- Holds a crawler's round camera on the bracket at the top of its lift.
- Datum: camera axis, at the rear of the camera's 68 mm collar; distances run rearwards.
- Behind the collar the camera body is 66 mm in diameter.
- The bracket is 16 mm wide. Its flat front stands at 10.5 mm, from 38 to 63 mm below the axis, with M4 threads 42.5 and 56 mm below it.
- Two lamps, 44 mm in diameter, begin at 12.5 mm. Their centres are 46 mm to each side and 32 mm above the axis.
- Folded, the lower end comes down to a channel 44 mm wide, which begins at 11.5 mm and has its top 43 mm below the axis.
- The camera must be set upright by turning it, then hold against 0.45 N·m. It must come out without loosening the bracket.
- Camera and lamps weigh under 1.9 kg.
- Immersed in sewage. 120 a year.

Turning the camera upright and then holding it calls for a split ring. The bore is 66.04 mm, the ring's wall 5 mm, and its front butts against the camera's collar. At 12 mm thick it ends 0.5 mm ahead of the lamps.

The foot is 36 mm wide and reaches 61 mm below the axis. A slot in its back, 16.1 mm wide and 1.5 mm deep, sits over the bracket and keeps the mount square. Two M4 screws go in from the front with their heads sunk 4.5 mm.

The 1.5 mm slit runs down through the foot 11 mm off centre, beside the bracket screws. Loosening the clamp therefore frees the camera and leaves the foot bolted. The M4 clamp screw crosses between the two bracket screws. With only 500 N of squeeze it holds 2 × 0.1 × 500 × 0.033 = 3.3 N·m, seven times the need. The screw's head stands out to 22 mm from the centre, as far as the channel's wall, but it ends at 9.5 mm, 2 mm ahead of the channel.

It is milled from 6061, outline and bore in one set-up, and anodised against the sewage.

The part in OpenSCAD (millimetres):

```openscad
// Camera mount. Z runs rearwards along the camera's axis, with the collar's rear at z = 6; Y is up.

$fn = 96;
eps = 0.01;

LEAD_IN = 0.5;
BLEND = 6.5;
THREAD = 4;
PITCH = 0.7;  // ISO metric
CLEARANCE = 4.5;
SLIT = 1.5;
BRACKET_Y = 8;
BRACKET_SCREWS = [29, 42.5];
CAMERA_ABOVE = 85;
BODY_R = 33;
MOUNT_Z = 6;
MOUNT_T = 12;
MOUNT_R = 38;
FOOT_HALF = 18;
FOOT_DEPTH = 61;
MOUNT_SLIT_X = -11;
MOUNT_KEY = 1.5;
MOUNT_CLAMP_Y = (BRACKET_SCREWS[0] + BRACKET_SCREWS[1]) / 2 - CAMERA_ABOVE;

// Clearance hole for a cap screw whose head is let in.
module counterbored(length, d, depth) {
    translate([0, 0, -eps]) {
        cylinder(d = d, h = depth + eps);
        cylinder(d = CLEARANCE, h = length + 2 * eps);
    }
}

// Tapped hole, with the drilled hole and its point beyond the thread.
module tapped(depth) {
    pilot = THREAD - PITCH;
    deep = depth + 1.6 * PITCH;
    rotate_extrude()
        polygon([
            [0, 0], [THREAD / 2, 0], [THREAD / 2, depth],
            [pilot / 2, depth], [pilot / 2, deep],
            [0, deep + pilot / 2 / tan(59)]
        ]);
}

// Bore for the camera's body, with a 90 degree countersink at its mouth.
module seat() {
    r = BODY_R + 0.02;
    translate([0, 0, -eps]) {
        cylinder(r = r, h = MOUNT_T + 2 * eps, $fn = 360);
        cylinder(r1 = r + LEAD_IN + eps, r2 = r - eps, h = LEAD_IN + 2 * eps, $fn = 360);
    }
}

module mount_face() {
    offset(r = -BLEND) offset(delta = BLEND) {
        circle(MOUNT_R, $fn = 360);
        offset(r = 2) offset(delta = -2)
            translate([-FOOT_HALF, -FOOT_DEPTH])
                square([2 * FOOT_HALF, FOOT_DEPTH]);
    }
}

// Locates the mount on the bracket.
module mount_slot() {
    half = BRACKET_Y + 0.05;
    translate([-half, -FOOT_DEPTH - BLEND, MOUNT_T - MOUNT_KEY])
        cube([2 * half, FOOT_DEPTH + BLEND - BODY_R / 2, MOUNT_KEY + eps]);
}

module mount() {
    translate([0, 0, MOUNT_Z])
        difference() {
            linear_extrude(MOUNT_T) mount_face();

            mount_slot();
            translate([MOUNT_SLIT_X - SLIT / 2, -FOOT_DEPTH - eps, -eps])
                cube([SLIT, FOOT_DEPTH + eps, MOUNT_T + 2 * eps]);

            seat();
            for (y = BRACKET_SCREWS)
                translate([0, y - CAMERA_ABOVE, 0])
                    counterbored(MOUNT_T - MOUNT_KEY, 7.5, 4.5);

            // Clamp screw, across the slit
            translate([-FOOT_HALF - eps, MOUNT_CLAMP_Y, MOUNT_T / 2])
                rotate([0, 90, 0])
                    cylinder(d = CLEARANCE, h = FOOT_HALF + MOUNT_SLIT_X + eps);
            translate([MOUNT_SLIT_X, MOUNT_CLAMP_Y, MOUNT_T / 2])
                rotate([0, 90, 0])
                    tapped(10.2);
        }
}

mount();
```
